This insulating insert holds the metal of a German/French mains plug while soft plastic is moulded round it. Datum: plug face z = 0, cable toward +z, earth hole toward +y.

- Two 4.8 mm pins at x = ±9.5, y = 0, necked to 4.0 from z = 1.5 to 3.5; 60 N along either.
- An earth strip 6 x 0.5 mm clips on from the front. Its plate, 8.6 x 9.4, lies in the face at y = 8.5. Toward -y the strip dips to z = 2.5, from y = 1.2 to -11.6. From there the earth crimp's barrel, 3 mm across, and its tab, which reaches y = -10.4, pass back through the insert. Its side contacts run back at y = ±16 to inward hooks at z = 16.5, and need backing against socket clips.
- Its two spring leaves fill x ±4.7, y 6.8 to 13.2, to z = 10.5. A 4.8 mm earth pin enters there at y = 10, up to 15 deep. Melt at about 20 MPa must stay out.
- Crimps end at z = 11: pins pressed along y, earth (x = 2.5, y = -7.3) along x.
- Stray strands mustn't reach other poles.
- Room: inside the soft body. Its head is 36.5 mm round and 32.4 wide in x, to z = 8. Behind that its grip, 30.5 x 17 mm (x, y) as far as z = 13, narrows to 20 x 15 at z = 24, and a ridge behind each side contact, 15 mm wide at y = ±15, runs on to z = 20. The cable's sheath starts at z = 26.
- 200,000 yearly.

The insert must stay stiff beside warm live pins, so it is flame-retardant PBT with 30% glass, injection moulded straight over both pins. The plastic fills their necks and locks them without a further step.

Rings of 6.8 mm round the pins and a 2.5 mm bridge behind them give 5 mm of grip. Two legs run back behind the side contacts to z = 16.2. Each ends in a catch 2.4 mm wide, with 0.3 mm of room for the hook to click over.

The spring leaves stand in a blind pocket, 9.8 x 7.2 mm, inside a tower with side walls of about 2 mm against the melt. Its wall toward +y is thinner, 1.4 mm on either side of the leg. The pocket narrows to a 5.4 mm bore that ends at 15.2. The frame's slot is 5.94 mm wide, so it pinches the 6 mm strip and shuts the front.

Walls on the bridge part the three crimps and catch strands, but leave the two pressing directions open. All draft is 0.6° along z, and wall roots are rounded 0.8 mm.

CAD program (FreeCAD, mm):

```python
"""Pin carrier."""

import math

import FreeCAD as App
import Part
from FreeCAD import Vector

DRAFT = 0.6  # along cores and slides
PLAY, PINCH = 0.15, 0.03  # a side: where one piece is put into another, and where it is pressed in to shut out the melt
PLUG_SHEATH_Z = 26
PIN_D, PIN_L, PIN_PITCH, PIN_TIP_R = 4.8, 19, 19, 2
NECK_D, NECK_Z, NECK_L = 4, 2.5, 2  # locks the pin in the carrier; a knurl behind it, not drawn here, stops it turning
PIN_TAIL_D, PIN_TAIL_Z, PIN_BORE_D, PIN_BORE_L = 3.2, 6, 1.8, 4.7  # hollow crimp tail
PIN_FUNNEL = 0.4  # leads the strands into the bore
PLUG_CRIMP_Z = 11  # where tails and earth barrel end
PINS = [(-PIN_PITCH / 2, 0), (PIN_PITCH / 2, 0)]
STRIP_W, STRIP_T, STRIP_BEND_R = 6, 0.5, 0.5
LEG_L, LEG_Y = 16.2, 12  # the carrier's legs, which back the side contacts
HOOK_ROOM = 0.3  # between a leg's end and its hook, so that the hook clicks in
CATCH_W, CATCH_H, CATCH_CHAMFER = 2.4, 1, 0.3  # a leg ends in a narrow catch, beside which the body's melt gets under the hook and locks it
FACE_Z, DIP_Z, HOOK_Z = STRIP_T / 2, 2.25, LEG_L + HOOK_ROOM + STRIP_T / 2
SIDE_CONTACT = [(14.8, FACE_Z), (16, 2.1), (15.85, HOOK_Z), (14.6, HOOK_Z)]  # y, z: ramp, contact face, square hook
DIP = [(2.4, FACE_Z), (1.2, DIP_Z), (-11.6, DIP_Z), (-12.8, FACE_Z)]  # under the face
STRIP_PATH = SIDE_CONTACT[::-1] + DIP + [(-y, z) for y, z in SIDE_CONTACT]
EARTH_Y = 10
PLATE_W, PLATE_H, PLATE_Y, PLATE_R = 8.6, 9.4, 8.5, 0.3
TAB_X, TAB_Y, TAB_W = 3.75, -7.3, 3.1  # carries the earth barrel through the carrier's window
EARTH_BARREL_D = 2
EARTH_BARREL = (TAB_X - (EARTH_BARREL_D + STRIP_T) / 2, TAB_Y)
BOSS_D = 6.8
FRAME_W, FRAME_H, FRAME_Y, FRAME_R = 11.6, 12.5, 8.75, 1
BRIDGE_Z, BRIDGE_END = DIP_Z + STRIP_T / 2, 5
BRIDGE = [(4, -14.8), (12.5, -9), (14.7, -3), (14.7, 3), (12.5, 9), (4, 14.5)]  # half of its outline
POCKET_W, POCKET_H, POCKET_L, POCKET_R = 9.8, 7.2, 11.6, 0.4  # room for the hairpins
EARTH_PIN_ROOM = (5.4, 15.2)  # diameter, depth: takes a French socket's earth pin
TOWER_W, TOWER_H, TOWER_R, TOWER_Z = 13.8, 10.7, 2.5, 1.2  # round the pocket, thick enough to bear the melt
TOWER_END, TOWER_TOP_END, TOWER_TOP_D, TOWER_TOP_Y = 13.6, 16.5, 9.4, 9.5  # its top stands clear of the upper hook
WALLS = [
    (0, TOWER_W / 2, -4.7, -3.1, 14),  # between live and earth
    (3.8, TOWER_W / 2, -4.7, -3.1, 24),  # beside the earth core
    (0, TOWER_W / 2, 3.7, 5.7, 24),  # on the tower
    (0, 0.8, -4.7, 4, 18),  # between the pins
    (12.2, 13.5, -4.7, 5.5, 14.5),  # outside a pin
    (0, 5.8, -12.5, -10.9, 17.5),  # on the lower leg
]
ROOT_R = 0.8  # half a wall: where the walls meet the bridge and each other
WINDOW_PLAY = 0.5  # round the earth barrel
HEAD_D = 36.5


def inset(height, draft=DRAFT):
    return height * math.tan(math.radians(draft))


def centred_box(width, depth, height):
    return Part.makeBox(width, depth, height, Vector(-width / 2, -depth / 2, 0))


def rounded_box(width, depth, height, radius):
    box = centred_box(width, depth, height)
    return box.makeFillet(radius, [e for e in box.Edges if e.BoundBox.ZLength > height / 2])


def drafted_box(width, depth, height, draft=DRAFT):
    x, y, d = width / 2, depth / 2, inset(height, draft)
    wedge = Part.makeWedge(-x, 0, -y, -y + d, -x + d, x, height, y, y - d, x - d)
    return wedge.rotated(Vector(0, 0, 0), Vector(1, 0, 0), 90)


def drafted_prism(points, radius, height):
    """A prism with rounded corners, which narrows upwards."""
    outline = Part.makePolygon([Vector(x, y, 0) for x, y in points + points[:1]])
    core = outline.makeOffset2D(-radius, 2)  # its corners are the centres of the rounded ones
    start = core.makeOffset2D(radius)
    end = core.makeOffset2D(radius - inset(height)).translated(Vector(0, 0, height))
    return Part.makeLoft([start, end], True, True)


def drafted_rounded_box(width, depth, height, radius):
    x, y = width / 2, depth / 2
    return drafted_prism([(-x, -y), (x, -y), (x, y), (-x, y)], radius, height)


def make_pin():
    r, neck, tail, bore = PIN_D / 2, NECK_D / 2, PIN_TAIL_D / 2, PIN_BORE_D / 2
    points = [
        (r, -PIN_L + PIN_TIP_R),
        (r, NECK_Z - NECK_L / 2),
        (neck, NECK_Z - NECK_L / 2),
        (neck, NECK_Z + NECK_L / 2),
        (r, NECK_Z + NECK_L / 2),
        (r, PIN_TAIL_Z - (r - tail)),
        (tail, PIN_TAIL_Z),
        (tail, PLUG_CRIMP_Z),
        (bore + PIN_FUNNEL, PLUG_CRIMP_Z),
        (bore, PLUG_CRIMP_Z - PIN_FUNNEL),
        (bore, PLUG_CRIMP_Z - PIN_BORE_L),
        (0, PLUG_CRIMP_Z - PIN_BORE_L),
        (0, -PIN_L),
        (r - PIN_TIP_R, -PIN_L),
    ]
    profile = Part.makePolygon([Vector(x, 0, z) for x, z in points])
    bulge = PIN_TIP_R * math.sqrt(0.5)
    tip = Part.Arc(
        Vector(r - PIN_TIP_R, 0, -PIN_L),
        Vector(r - PIN_TIP_R + bulge, 0, -PIN_L + PIN_TIP_R - bulge),
        Vector(r, 0, -PIN_L + PIN_TIP_R),
    ).toShape()
    face = Part.Face(Part.Wire(profile.Edges + [tip]))
    return face.revolve(Vector(0, 0, 0), Vector(0, 0, 1), 360)


def behind_strip(width):
    """All that lies between the earth strip's inner face and its two hooks."""
    path = STRIP_PATH[1:-1]
    outline = Part.makePolygon([Vector(-width / 2, y, z) for y, z in path + path[:1]])
    solid = Part.Face(outline.makeOffset2D(-STRIP_T / 2, 2)).extrude(Vector(width, 0, 0))
    bends = [e for e in solid.Edges if e.BoundBox.XLength > width / 2 and e.CenterOfMass.z < DIP_Z]
    solid = solid.makeFillet(STRIP_BEND_R, bends)
    bends = [
        e for e in solid.Edges
        if e.BoundBox.XLength > width / 2 and abs(e.CenterOfMass.z - BRIDGE_Z) < 0.01
    ]  # the dip bends the other way
    return solid.makeFillet(STRIP_BEND_R + STRIP_T, bends)


def earth_pocket():
    """The blind room behind the French earth hole, with the plate's recess."""
    diameter, depth = EARTH_PIN_ROOM
    pocket = drafted_rounded_box(POCKET_W, POCKET_H, POCKET_L, POCKET_R).translated(Vector(0, EARTH_Y, 0))
    pin_room = Part.makeCone(
        diameter / 2,
        diameter / 2 - inset(depth - POCKET_L),
        depth - POCKET_L,
        Vector(0, EARTH_Y, POCKET_L),
    )
    recess = rounded_box(PLATE_W + 2 * PLAY, PLATE_H + 2 * PLAY, STRIP_T, PLATE_R)
    return pocket.multiFuse([pin_room, recess.translated(Vector(0, PLATE_Y, 0))])


def carrier_walls():
    """The walls with their rounded roots, on a plate that is wider than the bridge."""
    plate = centred_box(HEAD_D, HEAD_D, BRIDGE_END - BRIDGE_Z).translated(Vector(0, 0, BRIDGE_Z))
    walls = []
    for x_from, x_to, y_from, y_to, end in WALLS:
        y = (y_from + y_to) / 2
        if x_from == 0:
            wall = drafted_box(2 * x_to, y_to - y_from, end - BRIDGE_END)
            walls.append(wall.translated(Vector(0, y, BRIDGE_END)))
        else:
            x = (x_from + x_to) / 2
            wall = drafted_box(x_to - x_from, y_to - y_from, end - BRIDGE_END)
            walls += [wall.translated(Vector(side * x, y, BRIDGE_END)) for side in (-1, 1)]
    solid = plate.multiFuse(walls).removeSplitter()
    ends = [e for e in solid.Edges if e.BoundBox.ZLength > BRIDGE_END and abs(e.CenterOfMass.x) < 1]
    solid = solid.makeFillet(ROOT_R, ends)  # both ends of the wall between the pins
    roots = [
        e for e in solid.Edges
        if abs(e.CenterOfMass.z - BRIDGE_END) < 0.01 and e.Length < HEAD_D / 2
    ]
    return solid.makeFillet(ROOT_R, roots)


def make_legs(seat_w):
    """The legs behind the earth strip."""
    seat = drafted_box(seat_w, HEAD_D, LEG_L - BRIDGE_Z).translated(Vector(0, 0, BRIDGE_Z))
    legs = seat.fuse(centred_box(seat_w, HEAD_D, BRIDGE_Z))
    between = drafted_box(2 * STRIP_W, 2 * LEG_Y, LEG_L, -DRAFT).translated(Vector(0, 0, BRIDGE_END))
    legs = legs.cut(between).common(behind_strip(2 * STRIP_W))
    r = CATCH_CHAMFER + STRIP_T / 2
    for side in (-1, 1):
        # leaves the catches
        beside_catch = centred_box(STRIP_W, HEAD_D, CATCH_H)
        legs = legs.cut(beside_catch.translated(Vector(side * (CATCH_W + STRIP_W) / 2, 0, LEG_L - CATCH_H)))
        # chamfers, which clear the hooks' bends
        y = side * SIDE_CONTACT[2][0]
        corners = [(y + r, LEG_L), (y, LEG_L + r), (y - r, LEG_L), (y, LEG_L - r), (y + r, LEG_L)]
        chamfer = Part.Face(Part.makePolygon([Vector(-STRIP_W, v, w) for v, w in corners]))
        legs = legs.cut(chamfer.extrude(Vector(2 * STRIP_W, 0, 0)))
    return legs


def make_carrier():
    seat_w, tower_y = STRIP_W - 2 * PINCH, FRAME_Y + (FRAME_H - TOWER_H) / 2  # the frame pinches the strip, which shuts the pocket

    # frame and rings, flush with the plug's face
    frame = rounded_box(FRAME_W, FRAME_H, BRIDGE_Z, FRAME_R).translated(Vector(0, FRAME_Y, 0))
    frame = frame.cut(centred_box(seat_w, HEAD_D, HEAD_D).translated(Vector(0, 0, -HEAD_D / 2)))
    rings = [Part.makeCylinder(BOSS_D / 2, BRIDGE_Z, Vector(x, y, 0)) for x, y in PINS]

    outline = BRIDGE + [(-x, y) for x, y in BRIDGE[::-1]]
    bridge = drafted_prism(outline, FRAME_R, PLUG_SHEATH_Z).translated(Vector(0, 0, BRIDGE_Z))
    bridge = bridge.common(carrier_walls())

    tower = drafted_rounded_box(TOWER_W, TOWER_H, TOWER_END - BRIDGE_Z, TOWER_R)
    tower = tower.translated(Vector(0, tower_y, BRIDGE_Z))
    tower_foot = rounded_box(TOWER_W, TOWER_H, BRIDGE_Z - TOWER_Z, TOWER_R)
    tower_foot = tower_foot.translated(Vector(0, tower_y, TOWER_Z))
    tower_top = Part.makeCone(
        TOWER_TOP_D / 2,
        TOWER_TOP_D / 2 - inset(TOWER_TOP_END - TOWER_END),
        TOWER_TOP_END - TOWER_END,
        Vector(0, TOWER_TOP_Y, TOWER_END),
    )

    # window for the earth barrel and its tab
    radius = EARTH_BARREL_D / 2 + STRIP_T + WINDOW_PLAY
    window = rounded_box(
        2 * radius, radius + TAB_W + WINDOW_PLAY, BRIDGE_END + ROOT_R - BRIDGE_Z, WINDOW_PLAY
    ).translated(Vector(EARTH_BARREL[0], TAB_Y + (radius - TAB_W - WINDOW_PLAY) / 2, BRIDGE_Z))

    carrier = frame.multiFuse(rings + [tower, tower_foot, tower_top, make_legs(seat_w), bridge])
    carrier = carrier.removeSplitter().cut(earth_pocket()).cut(window)
    pin = make_pin()
    for x, y in PINS:
        carrier = carrier.cut(pin.translated(Vector(x, y, 0)))
    return carrier.removeSplitter()


result = make_carrier()
Part.show(result)
```
